A drone's arms plug into its body, and a ring turned by gloved hands must draw each joint shut and stay shut under vibration. The body's side has a male thread, M45 x 1, 10 mm long, ending at the joint face. Beyond that face the arm has a flange 43.7 mm across and 3 mm thick, then an octagonal sleeve 38.7 mm over its corners, along which the ring slides back. A sprung 4 mm pin sticks out of the sleeve, its axis 7 mm beyond the joint face. It reaches a radius of 20.5 mm and can be pushed in by 1.5 mm. A spigot in the joint carries the arm's bending, so the ring sees only the pull of its own tightening. The yearly need is 400.

With bending carried elsewhere, the ring can be slim: 48 mm across and 16 mm long, turned from 6061-T6 tube with 1.5 mm of metal outside the thread. It has 10 mm of M45 x 1, then a 3 mm wide relief where the flange sits, then a 3 mm lip. The lip's 39 mm bore clears the sleeve and hooks behind the flange.

To stop it loosening, 18 notches are milled 1.3 mm deep into the lip's outer face, and the pin stands 1 mm into one of them. Each has a square flank against undoing and a sloping side that presses the pin in during tightening. One notch is 20°, or 0.06 mm of travel, so the joint locks practically wherever the hand stops.

A 1 mm ramp inside the lip pushes the pin in as the ring is slid home.

A gloved hand slips on a smooth rim, so this one has a fine straight knurl all over: 300 grooves along the ring, 0.5 mm apart and cut 0.2 mm deep. Under them, 1.3 mm of the 1.5 mm outside the thread is left, and 1.2 mm outside the relief.

The part in CadQuery (millimetres):

```python
"""Collar. z = 0 is its threaded end, toward the body; with the ring tight, the joint face lies at z = 10."""

import math
import cadquery as cq

THREAD_D = 45
COLLAR_D, COLLAR_L, COLLAR_LIP, COLLAR_BORE, COLLAR_RELIEF = 48, 16, 3, 39, (45.2, 3)
COLLAR_RAMP = 1  # inside the lip: it presses the catch in as the collar is slid home
KNURL, KNURL_DEPTH = 300, 0.2  # straight V grooves all over the rim, for gloved hands
RATCHET, RATCHET_R, RATCHET_W, RATCHET_DEPTH = 18, 20.2, 3, 1.3  # notches in the lip's face, in which the catch stands
RATCHET_SLOPE, RATCHET_RUN, RATCHET_START = 35, 4.5, -1  # a notch's ramp, which the catch climbs as the collar is tightened

RATCHET_PATH = [(COLLAR_BORE / 2 - RATCHET_W / 2, 0), (RATCHET_R, 0),
                (RATCHET_R - RATCHET_RUN * math.sin(math.radians(RATCHET_SLOPE)), RATCHET_RUN * math.cos(math.radians(RATCHET_SLOPE)))]

outer, thread, lip, relief = COLLAR_D / 2, THREAD_D / 2, COLLAR_L - COLLAR_LIP, COLLAR_RELIEF[0] / 2
collar = (
    cq.Workplane("XZ")
    .polyline([(thread + 0.2, 0), (outer - 0.3, 0), (outer, 0.3), (outer, COLLAR_L - 0.8), (outer - 0.8, COLLAR_L), (COLLAR_BORE / 2, COLLAR_L),
               (COLLAR_BORE / 2, lip + COLLAR_RAMP), (COLLAR_BORE / 2 + COLLAR_RAMP, lip), (relief, lip), (relief, lip - COLLAR_RELIEF[1]), (thread, lip - COLLAR_RELIEF[1]), (thread, 0.2)])
    .close()
    .revolve(360, (0, 0, 0), (0, 1, 0))
)

start, corner, end = RATCHET_PATH
notch = (
    cq.Workplane("XY", origin=(0, 0, COLLAR_L - RATCHET_DEPTH))
    .moveTo((start[0] + corner[0]) / 2, 0)
    .slot2D(corner[0] - start[0] + RATCHET_W, RATCHET_W)
    .extrude(RATCHET_DEPTH)
    .moveTo((corner[0] + end[0]) / 2, (corner[1] + end[1]) / 2)
    .slot2D(RATCHET_RUN + RATCHET_W, RATCHET_W, 90 + RATCHET_SLOPE)
    .extrude(RATCHET_DEPTH)
)
notches = cq.Workplane("XY").polarArray(0, RATCHET_START, 360, RATCHET).eachpoint(lambda loc: notch.val().moved(loc))
collar = collar.cut(notches)

# the knurl's grooves, drawn a little past the rim
groove = (
    cq.Workplane("XY")
    .polyline([(-KNURL_DEPTH, 0), (0.2 * KNURL_DEPTH, -1.2 * KNURL_DEPTH), (0.2 * KNURL_DEPTH, 1.2 * KNURL_DEPTH)])
    .close()
    .extrude(COLLAR_L)
)
grooves = cq.Workplane("XY").polarArray(outer, 180 / KNURL, 360, KNURL).eachpoint(lambda loc: groove.val().moved(loc))
collar = collar.cut(grooves)

result = collar
```
